We need a guide that holds a drone's battery pack in from one side and from above while it slides in lengthwise. The pack is 78 wide, 195 long and 68 mm high, weighs 1.95 kg, and lies 3.5 mm above a flat floor plate.

Measure from the pack's side face, the floor and the pack's mid-length. Leave 3.2 mm beside and above the pack for cushion strips 10 mm wide and 120 mm long. The side strip is centred 12 mm above the floor. The top one is centred 8.8 mm in over the pack. The floor has two M4 nuts 12.7 mm out from the pack, 42 mm either side of mid-length. Pillars start 25 mm out, and the deck is 88 mm up.

A tilted hard landing pushes with 65 N sideways; the bounce lifts with 38 N. We build 200 a year.

One strip has to do three jobs: stand on the floor, wall the pack in and reach over it. A Z bent from 1.5 mm 5052-H32 sheet does that with two bends and no joint, and this alloy bends well at a 1.5 mm inner radius.

The foot turns outward by 18 mm, so its screws are clear of the pack and its edge stays short of the pillars. The inside height is 74.7 mm: 3.5 + 68 + 3.2. The lip reaches 30 mm inward, well past the top cushion.

It is 140 mm long, enough for the 120 mm strips. Three 32 × 38 mm windows lighten the wall; they begin 19 mm up, above the side cushion, which ends at 17 mm. They leave 44 mm of wall. The bounce bends it by 38 N × 12.75 mm = 0.48 N·m over 16.5 mm³, or 29 MPa. The side push enters low, near the foot, where it bends the wall little.

The part in FreeCAD (millimetres):

```python
"""Battery guide. A Z that holds a pack in from the side and from above as it slides in; x = 0 is the face towards the pack."""

import FreeCAD as App
import Part
from FreeCAD import Vector

CLEAR = {2.5: 2.9, 3: 3.4, 4: 4.5, 5: 5.5}  # clearance holes, ISO 273
SIDES = (-1, 1)
PACK = (78, 195, 68)
PACK_PAD = 3
FLOOR_FACING_T, GUIDE_FACING_T = 0.5, 1  # the packs slide on polyester sheet, not on the foam
GUIDE_L, GUIDE_FOOT, GUIDE_LIP, GUIDE_BOLT, GUIDE_WINDOW, GUIDE_WINDOW_PITCH = 140, 18, 30, (9.5, 42), (32, 38), 42
GUIDE_PAD_FITTED = 2.2
GUIDE_GAP = GUIDE_PAD_FITTED + GUIDE_FACING_T
GUIDE_H = PACK_PAD + FLOOR_FACING_T + PACK[2] + GUIDE_GAP
STOP_T = 1.5
STOP_R = 1.5


def near(edges, spots, reach=0.6):
    return [e for e in edges if any((e.CenterOfMass - Vector(*p)).Length < reach for p in spots)]


t, h = STOP_T, GUIDE_H
section = [(GUIDE_FOOT, 0), (GUIDE_FOOT, t), (t, t), (t, h + t), (-GUIDE_LIP, h + t), (-GUIDE_LIP, h), (0, h), (0, 0)]
points = [Vector(x, GUIDE_L / 2, z) for x, z in section]
guide = Part.Face(Part.makePolygon(points + points[:1])).extrude(Vector(0, -GUIDE_L, 0))
guide = guide.makeFillet(STOP_R + t, near(guide.Edges, [(0, 0, 0), (t, 0, h + t)]))
guide = guide.makeFillet(STOP_R, near(guide.Edges, [(t, 0, t), (0, 0, h)]))

cuts = [Part.makeCylinder(CLEAR[4] / 2, 10, Vector(GUIDE_BOLT[0], s * GUIDE_BOLT[1], -5)) for s in SIDES]

width, height = GUIDE_WINDOW
window = Part.makeBox(t + 2, width, height, Vector(-1, -width / 2, (h + t - height) / 2))
window = window.makeFillet(8, [e for e in window.Edges if e.BoundBox.XLength > t])
cuts += [window.translated(Vector(0, i * GUIDE_WINDOW_PITCH, 0)) for i in (-1, 0, 1)]

result = guide.cut(cuts).removeSplitter()
Part.show(result)
```
